Two of these bars work back to back in each auxiliary post of a contactor, one normally open and one normally closed. Both use the same part, at 5 A.
- Post: 8 mm thick along the bar, window 3.3 mm wide. A web across the window seats a spring for each bar.
- Spring: 2.8 mm outside, 2.3 mm inside, 2.25 mm when solid. It presses the bar's middle away from the web, towards the fixed tips.
- On the closed side, the plane where the tips meet lies only 2.5 mm from the web at rest.
- Tips: 12.5 mm either side of the centre, 0.6 mm high, 3.5 mm across, shank 2 mm.
- The bar is twisted into the window and must then stay.
- Current density under 3.5 A/mm².
- Volume: 1,200,000 a year.

Room for the spring decides this shape. With a flat bar 0.6 mm thick and tips 0.6 mm high, the closed side leaves 2.5 − 1.2 = 1.3 mm for a spring that is 2.25 mm when solid. So the middle is cranked 1.7 mm towards the tips, which leaves 3.0 mm.

The bends are at 45° and start about 4.9 mm from the centre, outside the post's 4 mm half thickness.

Copper strip of 0.6 mm is blanked and bent in one progressive die. The waist is 3 mm wide, giving 1.8 mm² and 2.8 A/mm² at 5 A. Beyond the post the bar widens to 4.7 mm, so once twisted flat it can't slide out of the 3.3 mm window. A pip 0.5 mm high and 2 mm across its base centres the spring, and two 2.1 mm holes take the tips.

The part in OpenSCAD (millimetres):

```openscad
// Auxiliary bridge. Its middle is cranked toward the side of the tips

$fn = 96;

PLAY = 0.25;  // a side, between the post and the bar's shoulders
TIP_Y = 12.5;
TIP_HOLE = 2.1;
BRIDGE_R = 1.5;
AUX_PIP = [1, 0.5];
AUX_L = 29.5;
AUX_W = 4.7;
AUX_WAIST = 3;
AUX_T = 0.6;
// at 45 degrees; it makes room for a spring behind each auxiliary bridge
CRANK = 1.7;
CRANK_Y = 5.6;
CRANK_R = 1.2;
AUX_POST_H = 8;
ENDS = [0, 180];  // line side above, load side below
eps = 0.01;

// Corners [u, v, radius] of an outline, from those of its right half.
function symmetric(half) =
    concat(half, [for (i = [len(half) - 1 : -1 : 0]) [-half[i][0], half[i][1], half[i][2]]]);

// The right edge of a bridge, whose waist lies between the cheeks of a carrier post.
function bridge_side(length, width, waist, post) =
    let (half = [
        [waist / 2, post / 2 + PLAY, 0.2],
        [width / 2, post / 2 + PLAY, 0.2],
        [width / 2, length / 2, BRIDGE_R]
    ])
    concat([for (i = [2 : -1 : 0]) [half[i][0], -half[i][1], half[i][2]]], half);

function xy(c) = [c[0], c[1]];
function unit(v) = v / norm(v);

// Points of the arc that rounds corner p, between its neighbours a and b.
function rounded(a, p, b, r) =
    r == 0 ? [p] :
    let (
        u = unit(a - p),
        w = unit(b - p),
        angle = acos(u * w),
        centre = p + unit(u + w) * r / sin(angle / 2),
        from = p + u * r / tan(angle / 2) - centre,
        start = atan2(from[1], from[0]),
        sweep = sign(cross(-u, w)) * (180 - angle),
        steps = ceil($fn * abs(sweep) / 360)
    )
    [for (i = [0 : steps]) centre + r * [cos(start + sweep * i / steps), sin(start + sweep * i / steps)]];

module outline(corners) {
    n = len(corners);
    polygon([
        for (i = [0 : n - 1])
            each rounded(xy(corners[(i + n - 1) % n]), xy(corners[i]), xy(corners[(i + 1) % n]), corners[i][2])
    ]);
}

// One cone of an embossed spring seat, on the face at height z.
module pip(size, z) {
    top = size[0];
    high = size[1];
    translate([0, 0, z - eps])
        cylinder(h = high + eps, r1 = top / 2 + high + eps, r2 = top / 2);
}

AUX_BRIDGE_SIDE = bridge_side(AUX_L, AUX_W, AUX_WAIST, AUX_POST_H);

knee = CRANK_Y - AUX_T * tan(22.5);
big = CRANK_R + AUX_T;

module cranked_strip() {
    rotate([90, 0, 90])
        linear_extrude(2 * AUX_W, center = true)
            outline(symmetric([
                [CRANK_Y, 0, big],
                [CRANK_Y + CRANK, CRANK, CRANK_R],
                [AUX_L, CRANK, 0],
                [AUX_L, CRANK + AUX_T, 0],
                [knee + CRANK, CRANK + AUX_T, big],
                [knee, AUX_T, CRANK_R]
            ]));
}

difference() {
    union() {
        intersection() {
            cranked_strip();
            translate([0, 0, -eps])
                linear_extrude(CRANK + AUX_T + 2 * eps)
                    outline(symmetric(AUX_BRIDGE_SIDE));
        }
        pip(AUX_PIP, AUX_T);
    }
    for (end = ENDS)
        rotate(end)
            translate([0, TIP_Y, -eps])
                cylinder(h = CRANK + AUX_T + 2 * eps, d = TIP_HOLE);
    pip(AUX_PIP, 0);
}
```
